Design the swinging strap of a padlock hasp. It closes over a wire staple, and a padlock through the staple holds it down. Measure from the hinge pin's axis, 3.6 mm above the boards.

- **Hinge:** stainless pin, 4.04 mm across, with heads 39.2 mm apart. A leaf's knuckle, 18.5 mm long and 7.2 mm across, sits in the middle.
- **Staple:** 6 mm wire in line with the strap, centred at 47 mm. It is 30 mm over the legs, and 31.4 mm over low shoulders at its foot. Its half-round bow tops out 26 mm above the boards.
- **Rest:** a rib 5.7 mm above the boards, from 28.5 to 71.5 mm.
- **To be covered:** 5 mm holes at 11 mm (13.5 mm either side of the centreline) and at 19 mm (on it); 4.5 mm holes at 37 and 63 mm (15 mm either side).
- **Load:** 500 N along the strap, without lasting bend.
- **Use:** outdoors; lifted by a fingertip; swings 160 degrees on level boards.
- **Room:** 85 mm from the axis.
- **Quantity:** 200,000 a year.

The strap has to clear the staple on an arc, so its slot is 33.5 × 8 mm. That leaves 1 mm at each side and about 1 mm beyond the shoulders.

It is stamped from 1.5 mm stainless 304 in a progressive die and electrocoated, so that it doesn't gall on the pin. Two knuckles, each 10 mm long, leave 19 mm for the leaf's. They are curled together so that their 4.2 mm bores line up. The flat runs off the top of the curls and so lies level on the rib. At 500 N the two tongues see 500 × 2.85 / 7.5 + 17 = 207 MPa, against about 230 at yield.

A width of 39 mm covers all the holes. The die parts the strap from the strip through a 2.8 mm deep notch in each edge. Past the slot the sides narrow to a 25 mm lip, bent up 25 degrees. Its tip is 9 mm above the door, room for a fingertip, and it lets the strap open to about 177 degrees.

CAD program (FreeCAD, mm):

```python
"""Strap. Origin: the middle of the pin."""

from math import cos, radians, sin
import FreeCAD as App
import Part
from FreeCAD import Vector

T = 1.5
WIDTH = 39
EDGE_R = 0.8  # least corner of a punch
BORE_R = 2.1
CURL = 300  # degrees
RELIEF = 5.2  # pin to the edges that face the knuckles
STRAP_L = 77
KNUCKLE_GAP = 19
SLOT_L, SLOT_W = 33.5, 8
STAPLE_X = 47  # pin to the middle of slot and staple
NOTCH_X, NOTCH_MOUTH, NOTCH_ROOT, NOTCH_DEPTH = 17, 11.5, 9, 2.8
LIP_X, TIP_W, TIP_R = 68.5, 25, 1.2
LIP_ANGLE, LIP_R = 25, 5
LIP_L = (STRAP_L - LIP_X - (LIP_R + T) * sin(radians(LIP_ANGLE))) / cos(radians(LIP_ANGLE))
SCALLOP = [(66.5, WIDTH / 2), (70.5, 15), (STRAP_L, TIP_W / 2)]  # side, knee, tip
SCALLOP_R = 16
STAPLE_H = 26  # above the mounting face; the loop takes an 8 mm shackle


def polar(radius, angle, center=Vector(0, 0, 0)):
    """Point at an angle in degrees on a circle."""
    return center + Vector(radius * cos(radians(angle)), 0, radius * sin(radians(angle)))


def prism(wire, reach):
    """Solid that extends from a flat wire by a vector each way."""
    return Part.Face(wire).translated(reach * -1).extrude(reach * 2)


def polygon(points):
    """Closed wire through points in the XY plane."""
    corners = [Vector(x, y, 0) for x, y in points]
    return Part.makePolygon(corners + corners[:1])


def upright(shape):
    """Straight edges along Z."""
    return [
        e for e in shape.Edges
        if isinstance(e.Curve, Part.Line) and abs(e.tangentAt(e.FirstParameter).z) > 0.9999
    ]


# Side view: knuckle, flat and finger lip
outer_r = BORE_R + T
bend = Vector(LIP_X, 0, outer_r + LIP_R)
lip_end = LIP_ANGLE - 90
lip_middle = LIP_ANGLE / 2 - 90
lip_bottom = polar(LIP_R + T, lip_end, bend)
lip_top = polar(LIP_R, lip_end, bend)
tip_bottom = polar(LIP_L, LIP_ANGLE, lip_bottom)
tip_top = polar(LIP_L, LIP_ANGLE, lip_top)
curl_outer = polar(outer_r, 90 + CURL)
curl_inner = polar(BORE_R, 90 + CURL)
flat_top = [Vector(0, 0, outer_r), Vector(LIP_X, 0, outer_r)]
flat_bottom = [Vector(0, 0, BORE_R), Vector(LIP_X, 0, BORE_R)]

profile = [
    Part.Arc(flat_top[0], polar(outer_r, 90 + CURL / 2), curl_outer),
    Part.LineSegment(curl_outer, curl_inner),
    Part.Arc(curl_inner, polar(BORE_R, 90 + CURL / 2), flat_bottom[0]),
    Part.LineSegment(flat_bottom[0], flat_bottom[1]),
    Part.Arc(flat_bottom[1], polar(LIP_R + T, lip_middle, bend), lip_bottom),
    Part.LineSegment(lip_bottom, tip_bottom),
    Part.LineSegment(tip_bottom, tip_top),
    Part.LineSegment(tip_top, lip_top),
    Part.Arc(lip_top, polar(LIP_R, lip_middle, bend), flat_top[1]),
    Part.LineSegment(flat_top[1], flat_top[0]),
]
strap = prism(Part.Wire([c.toShape() for c in profile]), Vector(0, WIDTH / 2, 0))

# Edge notches and scalloped corners
through = Vector(0, 0, STAPLE_H)
root = WIDTH / 2 - NOTCH_DEPTH
notch = prism(polygon([
    (NOTCH_X - NOTCH_MOUTH / 2, WIDTH / 2), (NOTCH_X - NOTCH_ROOT / 2, root),
    (NOTCH_X + NOTCH_ROOT / 2, root), (NOTCH_X + NOTCH_MOUTH / 2, WIDTH / 2),
]), through)
notch = notch.makeFillet(
    EDGE_R, [e for e in upright(notch) if abs(e.CenterOfMass.y - root) < 0.01]
)
scallop = prism(polygon(SCALLOP + [(STRAP_L, WIDTH / 2)]), through)
scallop = scallop.makeFillet(
    SCALLOP_R, [e for e in upright(scallop) if abs(e.CenterOfMass.x - SCALLOP[1][0]) < 0.01]
)
for cutter in (notch, scallop):
    strap = strap.cut(cutter).cut(cutter.mirror(Vector(0, 0, 0), Vector(0, 1, 0)))

# Room for the leaf's knuckle, and the slot
relief = Part.makeBox(
    2 * RELIEF, KNUCKLE_GAP, 2 * STAPLE_H, Vector(-RELIEF, -KNUCKLE_GAP / 2, -STAPLE_H)
)
relief = relief.makeFillet(EDGE_R, upright(relief))

slot_r = SLOT_W / 2
left = STAPLE_X - SLOT_L / 2 + slot_r
right = STAPLE_X + SLOT_L / 2 - slot_r
slot_outline = [
    Part.LineSegment(Vector(left, -slot_r, 0), Vector(right, -slot_r, 0)),
    Part.Arc(Vector(right, -slot_r, 0), Vector(right + slot_r, 0, 0), Vector(right, slot_r, 0)),
    Part.LineSegment(Vector(right, slot_r, 0), Vector(left, slot_r, 0)),
    Part.Arc(Vector(left, slot_r, 0), Vector(left - slot_r, 0, 0), Vector(left, -slot_r, 0)),
]
slot = prism(Part.Wire([c.toShape() for c in slot_outline]), through)
strap = strap.cut(relief).cut(slot).removeSplitter()

# Round the corners that the cuts leave along the sides and at the tip
strap = strap.makeFillet(
    EDGE_R, [e for e in upright(strap) if abs(e.CenterOfMass.y) > WIDTH / 2 - 0.01]
)
tip = max(strap.Faces, key=lambda f: f.CenterOfMass.x)
strap = strap.makeFillet(
    TIP_R, [e for e in tip.Edges if e.Vertexes[0].Y * e.Vertexes[-1].Y > 0]
)

result = strap
Part.show(result)
```
